- One of two blades on a small drone's rotor that turns anticlockwise, seen from above.
- Each blade swings freely on a shoulder screw, 5 mm from the rotor's shaft, so that it folds by hand and straightens by itself. The second blade's screw is opposite.
- Screw: shoulder 2.4 mm across and 3.9 long, standing on the rotor's flat top; head 4.4 mm across and 0.8 high.
- The drone's body begins 62.8 mm from the shaft.
- Thrust: 0.5 N a blade at 10,500 rpm. Hover takes about 0.2 N and should cost as little power as possible.
- It will hit grass, walls and fingers.
- The moulds fill no edge thinner than 0.5 mm.
- 800,000 a year.

Hover power falls as the rotor grows, so the blade takes nearly all the room: its tip runs 61.4 mm from the shaft, 1.4 mm clear of the body. Nylon 6 bends where a stiffer plastic would snap, and moulding gives the twisted shape in one shot.

The section is a cambered aerofoil, 14.9 mm wide at its widest. Its pitch falls from 19° near the root to 9° at the tip, because the tip moves faster. It thins outward from 1.8 to 0.8 mm. The trailing edge is 0.5 mm, the least that fills.

A blade of about 0.78 g pulls with some 26 N at full speed (0.00078 kg x 1100² x 0.028 m). The hub, 6.2 mm across and 4.5 high, carries that at about 2 MPa. Its hole is 2.6 mm, and the screw's head sinks into the top. With 3.7 mm of hub under a 3.9 mm shoulder, the blade stays loose when the screw is tight.

The model, in FreeCAD:

```python
"""Propeller blade B. The origin is on its screw's axis, at the rotor's flat top; the rotor's shaft is at x = -5."""

import math
import FreeCAD as App
import Part
from FreeCAD import Vector

HUB_D = 6.2
HUB_H = 4.5
HUB_GAP = 0.1
SHOULDER_D = 2.4
BLADE_HEAD = (4.4, 0.8)
BLADE = [(1.8, 1.9, 1.9, 2.6, 12, 1.8), (4.5, 3.6, 3, 2.7, 16, 1.5), (8, 5.5, 5, 2.9, 18, 1.4), (12, 6.5, 6.7, 2.9, 19, 1.3),
         (17, 6.8, 7.7, 2.9, 18, 1.25), (23, 6.8, 8.1, 2.9, 16, 1.2), (30, 6.6, 7.9, 2.8, 14, 1.1), (38, 6, 7.1, 2.7, 12, 1),
         (46, 5, 5.5, 2.6, 10.5, 0.9), (52, 4, 4.1, 2.5, 9.5, 0.85), (56.5, 3, 2.8, 2.4, 9, 0.8)]
BLADE_EDGE, BLADE_CAMBER, BLADE_TIP_R = 0.5, 0.03, 2  # camber as a share of the chord; the trailing edge is the least land that the mould fills
AEROFOIL = [(0.03, 0.48), (0.12, 0.83), (0.32, 1), (0.6, 0.8), (0.85, 0.36), (1, 0)]  # share of the chord, and of the thickness
SIDES = (1, -1)


def slope(degrees):
    return math.tan(math.radians(degrees))


def spline(points, steps, start, end):
    """A cubic spline through the points at the parameters in steps, with start and end as its exact end derivatives."""
    knots = [steps[0], *steps, steps[-1]]
    # each pole is held as offset - share * next pole, then solved from the far end
    rows = [(0, points[0] + start * ((steps[1] - steps[0]) / 3))]
    for k in range(1, len(points) - 1):
        u0, u1, u2, u3, u4 = knots[k - 1:k + 4]
        a = (u3 - u2) ** 2 / ((u3 - u0) * (u3 - u1))
        c = (u2 - u1) ** 2 / ((u4 - u1) * (u3 - u1))
        share, offset = rows[-1]
        pivot = 1 - a - c - a * share
        rows.append((c / pivot, (points[k] - offset * a) * (1 / pivot)))
    poles = [points[-1], points[-1] - end * ((steps[-1] - steps[-2]) / 3)]
    for share, offset in reversed(rows):
        poles.append(offset - poles[-1] * share)
    poles.append(points[0])
    curve = Part.BSplineCurve()
    curve.buildFromPolesMultsKnots(poles[::-1], [4] + [1] * (len(steps) - 2) + [4], steps, False, 3)
    return curve.toShape()


def blade_point(row, t, up=0):
    """The point at a share t of the chord, so far above the camber line. Blade A turns clockwise, so its leading edge is at -y."""
    x, lead, trail, z, pitch, _ = row
    y = -lead + t * (lead + trail)
    return Vector(x, y, z - y * slope(pitch) + 4 * BLADE_CAMBER * (lead + trail) * t * (1 - t) + up)


def blade_section(row):
    """A cambered aerofoil with a round nose and a thin trailing edge."""
    half = lambda t, share: (row[-1] - BLADE_EDGE / 3) * share / 2 + BLADE_EDGE * t / 2
    upper, lower = ([blade_point(row, 0), *(blade_point(row, t, way * half(t, share)) for t, share in AEROFOIL)] for way in SIDES)
    steps = [0.0, *(math.sqrt(t) for t, _ in AEROFOIL)]
    skins = [spline(points, steps, Vector(0, 0, way * 1.5 * row[-1]), (points[-1] - points[-2]) * (1 / (steps[-1] - steps[-2])))
             for points, way in ((upper, 1), (lower, -1))]
    return Part.Wire([skins[0], Part.LineSegment(upper[-1], lower[-1]).toShape(), skins[1]])


def make_propeller_blade_a():
    top = HUB_GAP + HUB_H
    blade = Part.makeLoft([blade_section(row) for row in BLADE], True, False, False, 8)

    tip, lead, trail = BLADE[-1][:3]
    plan = [(0, -30), (tip - 3, -lead - 2), (tip - 0.1, 0.4 - lead), (tip - 0.1, trail - 0.4), (tip - 3, trail + 2), (0, 30)]
    corners = [Vector(x, y, -3) for x, y in plan]
    trim = Part.Face(Part.makePolygon(corners + corners[:1])).extrude(Vector(0, 0, 12))
    tip_edges = [e for e in trim.Edges if e.CenterOfMass.x > tip - 0.2 and e.Length > 11]
    blade = blade.common(trim.makeFillet(BLADE_TIP_R, tip_edges))

    profile = [(0, HUB_GAP), (HUB_D / 2 - 0.1, HUB_GAP), (HUB_D / 2, BLADE[0][3]), (HUB_D / 2 - 0.1, top), (0, top)]
    section = [Vector(r, 0, z) for r, z in profile]
    hub = Part.Face(Part.makePolygon(section + section[:1])).revolve(Vector(0, 0, 0), Vector(0, 0, 1), 360)
    blade = blade.fuse(hub).removeSplitter()

    blade = blade.cut(Part.makeCylinder(SHOULDER_D / 2 + 0.1, top))
    blade = blade.cut(Part.makeCylinder(BLADE_HEAD[0] / 2 + 0.15, BLADE_HEAD[1], Vector(0, 0, top - BLADE_HEAD[1])))
    return blade.removeSplitter()


result = make_propeller_blade_a().mirror(Vector(0, 0, 0), Vector(0, 1, 0))
Part.show(result)
```
